The zoom camera on top of the mast needs a weatherproof case that tilts from 60° down to 90° up. Use the tilt shaft's axis and the side face of the head that it comes out of.

The shaft is 15 mm across with a 9 mm bore for the camera's lead. It stands 10 mm out of the head and has a flat on its underside, 0.7 deep, centred 5.5 mm out. The case must not rub on the head.

The camera is a block of 28 x 32 x 56 mm with a 24 mm lens in front, 80 mm long in all and 110 g. It is screwed to a flat sheet cover that closes the case from behind. It looks through a glass disc 31.8 mm across and 2 thick. A plug passes 74 mm below the axis.

IP65. The tilt drive gives 1 N m. 60 a year.

A milled 6061 block gives a tight case with a true seat for the shaft, and needs no tooling at 60 a year. It measures 50 x 50 x 87 mm. The axis lies near the middle of its length, so the drive has little to lift, and the farthest corner swings at 54 mm, clear of the plug.

It is hollowed from the rear, with 4 mm walls and 9 on the shaft's side. The shaft's 15 mm seat is 10 deep, so it just breaks through and the lead comes straight in. An M5 thread from below lets a set screw bear on the flat. The case stands 1 mm off the head. Against water, the shaft is set in retaining compound, the screws in thread locker and the cover on liquid gasket.

The pocket's corners have a 9 mm radius, which lets a long cutter in and leaves metal for four M3 threads for the cover. In front, the glass is glued into a 32 mm seat, 2.5 deep, so it sits 0.5 mm behind the rim.

The model, in FreeCAD:

```python
"""Camera case.

The origin lies on the tilt axis, 26 mm outside the head's side face; x points to the head, y up and z ahead.
"""

import FreeCAD as App
import Part
from FreeCAD import Vector

PITCH = {2.5: 0.45, 3: 0.5, 4: 0.7, 5: 0.8, 6: 1, 8: 1.25, 10: 1.5, 12: 1.75, 16: 2}
LEAD = 0.5  # lead-in chamfer of bores and spigots
SHAFT_D = 15
HEAD_BOX = (74, 70, 105)
CASE_GAP = 1
CASE_SET = 42.5
CAMERA_HALF, CAMERA_Z, LENS_X, CAMERA_RECESS, LENS_RING = 25, (-39, 48), -2.5, 1.5, 35
CAMERA_SCREWS = [(-21, -21), (21, 21), (-21, 21), (21, -21)]


def block(x0, x1, y0, y1, z0, z1, radius):
    """A box with rounded upright edges."""
    box = Part.makeBox(x1 - x0, y1 - y0, z1 - z0, Vector(x0, y0, z0))
    return box.makeFillet(radius, [e for e in box.Edges if e.BoundBox.ZLength > (z1 - z0) / 2])


def rod(d, start, end):
    axis = end - start
    return Part.makeCylinder(d / 2, axis.Length, start, axis)


def seat(d, mouth, bottom):
    """A bore with a lead-in at its mouth."""
    axis = (bottom - mouth).normalize()
    lead_in = Part.makeCone(d / 2 + LEAD, d / 2, LEAD, mouth, axis)
    return lead_in.fuse(rod(d, mouth + axis * LEAD, bottom))


def tapped(size, mouth, bottom):
    """A blind tapped hole; its core hole goes two pitches further."""
    axis = (bottom - mouth).normalize()
    core = rod(round(size - PITCH[size] + 0.01, 1), bottom, bottom + axis * (2 * PITCH[size]))
    return rod(size, mouth, bottom).fuse(core)


CASE_X = HEAD_BOX[0] / 2 + CASE_GAP


def make_camera_case():
    (back, front), half = CAMERA_Z, CAMERA_HALF
    case = block(-half, half, -half, half, back, front, 3)
    case = case.cut(block(4 - half, half - 9, 4 - half, half - 4, back, front - 5, 9))
    case = case.cut(block(1.5 - half, half - 1.5, 1.5 - half, half - 1.5, front - CAMERA_RECESS, front, 2))
    case = case.fuse(rod(LENS_RING, Vector(LENS_X, 0, front - CAMERA_RECESS), Vector(LENS_X, 0, front))).removeSplitter()
    case = case.cut(seat(32, Vector(LENS_X, 0, front), Vector(LENS_X, 0, front - 2.5)))
    case = case.cut(rod(26, Vector(LENS_X, 0, back), Vector(LENS_X, 0, front)))
    case = case.cut(seat(SHAFT_D, Vector(half, 0, 0), Vector(half - 10, 0, 0)))
    screw_x = half + CASE_X - CASE_SET
    case = case.cut(rod(5, Vector(screw_x, 0, 0), Vector(screw_x, -half, 0)))
    for x, y in CAMERA_SCREWS:
        case = case.cut(tapped(3, Vector(x, y, back), Vector(x, y, back + 7)))
    return case.removeSplitter()


result = make_camera_case()
Part.show(result)
```
